Flash photographs of a measuring ball must show one bright dot at its centre. This part sends the light back.

- It lies in a round, flat-bottomed pocket, 6.7 mm across, in a steel post. The pocket's depth is cut to suit this part, up to 0.2 mm, once per batch.
- A thin black ring with a 5.08 mm opening, concentric with the pocket, covers its rim and defines the visible edge. No gap may show in the opening, even if this part lies against one side of the pocket.
- Light must return toward a flash mounted beside the lens, from up to 50° off square.
- It carries no load, but must stay put with the ball upside down, and come out again when worn.
- Needed: 400 a year, plus spares.

Returning light to its source from a slant is what glass beads do, and they come ready made on self-adhesive polyester tape 0.127 mm thick. That suits the pocket, and the adhesive both holds the disc and lets it be peeled out.

Beaded tape cuts with a ragged edge, but the black ring hides it, so a plain disc from a steel-rule die is good enough.

I make it 6.35 mm across. That leaves 0.17 mm all round in the pocket for easy placing, and 0.63 mm under the ring. Pushed fully to one side, it is still covered by 0.46 mm. Discs for one pocket setting come from one lot of tape, since a change in thickness would move the dot's height.

The model, in CadQuery:

```python
"""Reflective film. Origin in the middle of the adhesive side."""

import cadquery as cq

FILM_D, FILM_T = 6.35, 0.127  # a .250 inch disc of .005 inch tape, its rim under the black ring

result = cq.Workplane("XY").circle(FILM_D / 2).extrude(FILM_T)
```
